A centrifuge's motor stands on three rubber isolators, and your part joins the two. It carries the 1.55 kg motor, about 2 kg of rotor and 0.55 N m of torque. The drive's rocking resonance must stay well above the top speed of 3,500 rpm, so every gram counts, and the part must be far stiffer than the rubber.

From the rotor axis, x right and y rear, angles from the front:

- Isolators: 25 mm across, 130 N/mm each along their axis, M6 threads at radius 54 mm, at 60°, 180° and 300°.
- Motor: flat face 80 mm across, M6 threads 9 mm deep at radius 28 mm, at 45° and every 90° on.
- Imbalance magnet: 6 mm across, glued underneath at (0, -59).
- Earth: a pressed 4 mm stud at (38, 38).

Posts stand close by, so stay within radius 75 mm. Rooms reach 40 °C. Yearly need: 3,000.

Low weight and stiffness decide this part. It is a flat disc of 5052 aluminium, 4.76 mm thick and 132 mm across, laser-cut because it needs no bends or pockets. It weighs 0.17 kg (π × 66² × 4.76 mm³ at 2.68 g/cm³, less the holes); in steel it would be 0.5 kg.

A 30 mm wide strip from a motor screw to an isolator is at most 40 mm long. Its stiffness is then 3 × 70,000 × 270 / 40³ = 890 N/mm, against 130 N/mm for the isolator, so most of the movement stays in the rubber. The rocking resonance is estimated at 5,100 rpm or more, still to be tested.

The radius of 66 mm leaves 8.7 mm of metal outside the isolators' 6.6 mm holes and 4 mm outside the magnet. The motor's four holes are also 6.6 mm, and a 4 mm hole takes the earth stud.

CAD program (build123d, mm):

```python
"""Motor plate. It is light, so that the drive's rocking resonance on its isolators lies well above the top speed."""

from math import cos, radians, sin
from build123d import *

THIN = 1.52
THICK = 2.66
DRUM_R = 195
FOOT_H = 22
FLOOR = FOOT_H + THICK
POST_ANGLES = (60, 180, 300)
MOUNT_R = 54
MOUNT_H = 20
PLATE_R = 66
PLATE_T = 4.76
PLATE_Z = FLOOR + MOUNT_H
MOTOR_BOLTS = 28
UP = (Align.CENTER, Align.CENTER, Align.MIN)
FLIP = Rot(180, 0, 0)


def radial(angle, r, z):
    """A place at radius r and height z, whose own z points outward and whose y points up."""
    return Rot(0, 0, angle) * Location((0, -r, z), (90, 0, 0))


def around(r, angles, z=0):
    return [Pos(r * sin(radians(a)), -r * cos(radians(a)), z) for a in angles]


MOTOR_SCREWS = around(MOTOR_BOLTS, range(45, 360, 90))
EARTHS = [(Pos(-35, 120, FOOT_H), THICK, 1), (Pos(40, 120, FOOT_H), THICK, 3), (radial(162, DRUM_R - 0.05, 62) * FLIP, THIN, 1), (Pos(38, 38, PLATE_Z), PLATE_T, 1)]

with BuildPart() as plate:
    Cylinder(PLATE_R, PLATE_T, align=UP)
    with Locations(*around(MOUNT_R, POST_ANGLES)):
        Hole(3.3)
    with Locations(*MOTOR_SCREWS):
        Hole(3.3)
    with Locations(Pos(0, 0, -PLATE_Z) * EARTHS[3][0]):
        Hole(2)

result = plate.part
```
